A turntable on a machinery skate rests by its own weight and turns on a vertical pivot pin. If the turntable is lifted, something under the pin has to carry the rest of the skate. That something is this part.
- The pin is 49.76 mm in diameter. Its flat lower end stops 1 mm below the boss it turns in, and that gap must remain in normal running.
- The pin's end has two M8 threads, 18 mm deep, 24 mm apart across the centre.
- The boss has a flat lower face of 100 mm diameter. Its bore is lined by a soft bush of 50 × 58 mm, flush with that face, which shouldn't take the lift alone.
- Lift: 2.3 kN.
- Cables pass underneath, so nothing may stick out to chafe them.

A plain round washer does this. It turns with the pin, so it needs no particular position and no locating step. I turn it from a slice of C45 bar.

The diameter is 72 mm. That reaches 7 mm past the bush all round, so a lift lands on the boss's steel as well as on the bush. Screwed flat to the pin's end, it keeps the 1 mm running gap by itself.

Two countersunk M8 screws hold it, with their heads sunk in the lower face clear of the cables. The countersinks are about 4.5 mm deep, which settles the thickness: 6 mm leaves 1.5 mm of straight hole beneath each head. At 24 mm spacing, 6 mm of metal remains between the two countersinks.

The part in FreeCAD (millimetres):

```python
"""Retainer, drawn upside down: z = 0 is the face against the pin's end, and the countersunk face, which is the lower one in the skate, is on top."""

import FreeCAD as App
import Part
from FreeCAD import Vector

CLEAR = {3: 3.4, 4: 4.5, 5: 5.5, 6: 6.6, 8: 9, 10: 11}  # ISO 273 medium
SINK = 2.24  # ISO 10642 head, in diameters
RETAINER_D = 72
RETAINER_T = 6
RETAINER_SCREWS = 24


def pair(span, middle=0):
    return (middle - span / 2, middle + span / 2)


retainer = Part.makeCylinder(RETAINER_D / 2, RETAINER_T)
sink_r = SINK * 8 / 2  # also the depth to the tip of the 90 degree cone
for x in pair(RETAINER_SCREWS):
    hole = Part.makeCylinder(CLEAR[8] / 2, RETAINER_T + 2, Vector(x, 0, -1))
    sink = Part.makeCone(0, sink_r, sink_r, Vector(x, 0, RETAINER_T - sink_r))
    retainer = retainer.cut(hole).cut(sink)

result = retainer
Part.show(result)
```
